- Joins an outrunner motor to the end of a drone's arm. Datum: motor axis, with the arm's top at the level of the motor's base.
- Arm: 20 mm square tube, 18 mm inside, ending 38 mm from the axis. It has 3 mm pin holes in top and bottom, 50 mm from the axis.
- Motor base: 40 mm across, four M3 threads on a 25 mm circle at 45° to the arm. Four 9 mm air windows lie at radius 14.3, on the arm's line and across it.
- M3 x 10 screws enter from below through metal sleeves, bonded into the piece with epoxy: 5 mm body, 5 long, with a 7.5 x 1 mm flange.
- Three 2.2 mm leads come along the tube and rise into the window nearest the arm. A 7 mm shaft clip turns just inside the base.
- Thrust 24.5 N upward, torque 0.55 N m, dust and sun.
- 400 a year.

The leads must turn from the tube up into the motor inside the piece, and a mould could not easily form that passage. At 400 a year, printing in PA12 powder does it without a tool.

A 17.6 mm square spigot, 24 mm long, leaves 0.2 mm for epoxy all round. Its 14 mm passage leaves walls of 1.8 mm. Thrust bends it with 24.5 x 38 = 0.93 N m, under 2 MPa. The pin crosses the passage inside a 5.6 mm post, which keeps it from chafing the leads.

The head is 43 mm across and blends into the neck with 14 mm radii. Its underside slopes up to the tip, where little load is left. Pockets of 8 mm from below leave a 5 mm floor for the sleeves, so the metal and not the nylon takes the screws' clamping.

Three 7 mm holes feed the free air windows. A central recess clears the clip and drains through 3 mm.

CAD program (build123d, mm):

```python
"""Motor seat. The origin is on the motor's axis at the middle of the arm's height, 10 below the motor's base; z points up and the arm lies towards -x."""

import math
from build123d import *

MOTOR_R = 350
ARM, ARM_WALL, ARM_CORNER = 20, 1, 2
ARM_END = 312
BOND_GAP = 0.2  # epoxy, on each side
PLUG_IN = ARM - 2 * ARM_WALL - 2 * BOND_GAP  # what is bonded into the tube
PIN_D = 3
SEAT_D, SEAT_BLEND, SEAT_EDGE = 43, 14, 2
SEAT_CHIN, SEAT_NOSE = (-15, -13), 5  # lowest point from the motor's axis and the arm's middle; height of the tip's underside
SEAT_SPIGOT, SEAT_FLOOR = 24, 5
SEAT_PIN_R, SEAT_POST = ARM_END - SEAT_SPIGOT / 2, 5.6  # a pin through tube and spigot sets the rotor upright and keeps the seat on if its bond fails
SEAT_WAY, SEAT_RISER, SEAT_SLOT = 14, 15, 8.5  # passage of the phase leads, their distance from the motor's axis, the opening under the motor
SEAT_POCKET, SEAT_DRAIN, SEAT_VENT, SEAT_RECESS = 8, 3, 7, (9, 3)
SLEEVE_HOLE = 5.3
MOTOR_PCD = 25
BASE_WINDOW_R = 14.3
DOWN = (Align.CENTER, Align.CENTER, Align.MAX)
QUARTERS = (0, 90, 180, 270)


def turned(x, y, angle):
    c, s = math.cos(math.radians(angle)), math.sin(math.radians(angle))
    return x * c - y * s, x * s + y * c


MOTOR_HOLES = [turned(MOTOR_PCD / 2, 0, a + 45) for a in QUARTERS]

neck, top, nose = ARM_END - MOTOR_R, ARM / 2, SEAT_D / 2
with BuildPart() as seat:
    with BuildSketch(Plane.XY.offset(top)) as plan:
        Circle(nose)
        Rectangle(-neck, ARM, align=(Align.MAX, Align.CENTER))
        fillet([v for v in plan.vertices() if neck + 1 < v.X < 0], SEAT_BLEND)
    extrude(amount=-2 * ARM)
    with BuildSketch(Plane.XZ) as side:  # the underside drops to a chin and rises to the tip
        Polygon((neck, top), (neck, -top), (neck + 8, -top), (SEAT_CHIN[0], SEAT_CHIN[1] - 1), (nose + 1, SEAT_NOSE), (nose + 1, top), align=None)
        fillet(side.vertices().sort_by(Axis.Y)[0], 12)
        fillet([v for v in side.vertices() if abs(v.X - neck - 8) < 0.01], 20)
    extrude(amount=SEAT_D, both=True, mode=Mode.INTERSECT)
    flanks = [f for f in seat.faces() if abs(f.normal_at().Z) < 0.01 and f.center().X > neck + 0.01]
    rims = [e for f in flanks for e in f.edges() if e.bounding_box().size.X + e.bounding_box().size.Y > 0.01]
    fillet(rims, SEAT_EDGE)
    with BuildSketch(Plane.YZ.offset(neck)):
        RectangleRounded(PLUG_IN, PLUG_IN, ARM_CORNER - ARM_WALL)
    extrude(amount=-SEAT_SPIGOT)
    chamfer(seat.faces().sort_by(Axis.X)[0].edges(), 0.6)
    with BuildSketch(Plane.YZ.offset(neck - SEAT_SPIGOT)):
        RectangleRounded(SEAT_WAY, SEAT_WAY, 3)
    extrude(amount=SEAT_SPIGOT - neck - SEAT_RISER, mode=Mode.SUBTRACT)
    with Locations((SEAT_PIN_R - MOTOR_R, 0, 0)):  # a post keeps the leads off the pin
        Cylinder(SEAT_POST / 2, SEAT_WAY)
        Hole(PIN_D / 2)
    with BuildSketch(Plane.XY.offset(top)):
        with Locations((-SEAT_RISER, 0)):
            RectangleRounded(SEAT_SLOT, SEAT_SLOT, 2)
    extrude(amount=-top, mode=Mode.SUBTRACT)
    with Locations((0, 0, top)):
        CounterBoreHole(SEAT_DRAIN / 2, SEAT_RECESS[0] / 2, SEAT_RECESS[1])  # clears the shaft's clip
        with Locations(*[turned(BASE_WINDOW_R, 0, angle) for angle in (-90, 0, 90)]):  # air for the motor's windows
            Hole(SEAT_VENT / 2)
        with Locations(*MOTOR_HOLES):
            Hole(SLEEVE_HOLE / 2)
    with Locations(*[(x, y, top - SEAT_FLOOR) for x, y in MOTOR_HOLES]):
        Cylinder(SEAT_POCKET / 2, ARM, align=DOWN, mode=Mode.SUBTRACT)

result = seat.part
```
